When an operator lowers a wafer cassette onto its deck, this part guides the outer runner into place, even from 5 aside, and then holds it sideways and at its end. Take the deck, the runner's outer side and its end as datums. The runner's underside rests 2.5 above the deck, and its corner is square. Two M3 threads lie 10 outside the runner's side, 7 and 16.5 back from its end. A round rest, 8.5 across, stands under the runner with its centre 4.5 in from both faces. The deck stops 5 beyond the runner's end. A clumsy set-down can put 100 N on the guiding face. The cassette is plastic and must not be scratched or shed particles; 150 pieces a year.

The runner slides on this piece, so it is acetal, milled from solid.

The body stands 16 high. Its upper 10 leans back at 30°, which catches the runner from 10 × tan 30° = 5.8 aside. A 100 N landing on that slope pushes sideways with at most 100 / tan 30° = 173 N, small for a body 28 × 16.

Below the slope an upright flank holds the runner's side, and a 5 thick wall, as far as the deck allows, stops its end. The wall is 5 high, so it overlaps the runner by 2.5, of which the top 1.5 is a lead-in.

A milling cutter leaves a round inside corner that would hold a square runner off one face. A relief 5 wide and 1 deep in the flank removes it, so both faces touch. The two screw heads sit deep in counterbores, on seats 3.5 above the deck.

The model, in build123d:

```python
"""Outer locator.

The deck is z = 0. The runner's outer side lies at y = 60 and its end at x = 233; the runner is on the -x and -y side of them.
"""

from build123d import *

CLEAR = {2: 2.4, 2.5: 2.9, 3: 3.4, 4: 4.5, 5: 5.5, 6: 6.6}
COUNTERBORE = {3: (6.5, 3.5), 4: (8, 4.5), 5: (10, 5.5)}
LOCATOR_PITCH = 9.5  # of a locator's two screws
NEST_SCREW_H = 3.5
LOCATOR_PLAN = [(238, 76), (210, 76), (210, 66.5), (217, 60), (238, 60)]
LOCATOR_H, LOCATOR_LEAD, LOCATOR_SLOPE = 16, 10, 30  # height; depth and lean of a lead-in that catches a runner from 5.8 aside
LOCATOR_WALL, LOCATOR_WALL_H = ((233, 238), (50, 60)), 5  # the runner's end stops against it
LOCATOR_WALL_LEAD, LOCATOR_UNDERCUT = 1.5, (5, 1)  # the wall's lead-in; width and depth of the relief for the runner's corner
LOCATOR_RELIEF = ((LOCATOR_WALL[0][0] - LOCATOR_UNDERCUT[0], LOCATOR_WALL[0][1]), (LOCATOR_WALL[1][1], LOCATOR_WALL[1][1] + LOCATOR_UNDERCUT[1]))
LOCATOR_FIXINGS = [(216.5 + k * LOCATOR_PITCH, 70) for k in range(2)]
WAYS = {"+x": ((1, 0, 0), (0, 1, 0)), "-x": ((-1, 0, 0), (0, 1, 0)), "+y": ((0, 1, 0), (1, 0, 0)),
        "-y": ((0, -1, 0), (1, 0, 0)), "+z": ((0, 0, 1), (1, 0, 0)), "-z": ((0, 0, -1), (1, 0, 0))}
UNDER = (Align.CENTER, Align.CENTER, Align.MAX)


def facing(way, x, y, z, turn=0):
    """A place whose z axis points the given way."""
    return Plane((x, y, z), x_dir=WAYS[way][1], z_dir=WAYS[way][0]).location * Rot(0, 0, turn)


def block(xs, ys, zs, mode=Mode.ADD):
    with Locations((min(xs), min(ys), min(zs))):
        Box(abs(xs[1] - xs[0]), abs(ys[1] - ys[0]), abs(zs[1] - zs[0]), align=Align.MIN, mode=mode)


def drill(way, mouths, d, depth):
    """Holes into a face that looks the given way."""
    with Locations(*[facing(way, *p) for p in mouths]):
        Cylinder(d / 2, depth, align=UNDER, mode=Mode.SUBTRACT)


def at_height(points, z):
    return [(x, y, z) for x, y in points]


(stop, end), (tip, _) = LOCATOR_WALL
with BuildPart() as locator:
    with BuildSketch():
        Polygon(*LOCATOR_PLAN, align=None)
    extrude(amount=LOCATOR_H)
    flank = locator.faces().sort_by(Axis.Y)[0]
    chamfer(flank.edges().sort_by(Axis.Z)[-1], LOCATOR_LEAD, angle=LOCATOR_SLOPE, reference=flank)
    block(*LOCATOR_RELIEF, (0, LOCATOR_H), Mode.SUBTRACT)
    with BuildSketch(Plane.XZ.offset(-tip)):  # end wall
        Polygon((stop, 0), (end, 0), (end, LOCATOR_WALL_H), (stop + LOCATOR_WALL_LEAD, LOCATOR_WALL_H), (stop, LOCATOR_WALL_H - LOCATOR_WALL_LEAD), align=None)
    extrude(amount=tip - LOCATOR_RELIEF[1][1])
    drill("+z", at_height(LOCATOR_FIXINGS, LOCATOR_H), CLEAR[3], LOCATOR_H)
    drill("+z", at_height(LOCATOR_FIXINGS, LOCATOR_H), COUNTERBORE[3][0], LOCATOR_H - NEST_SCREW_H)

result = locator.part
```
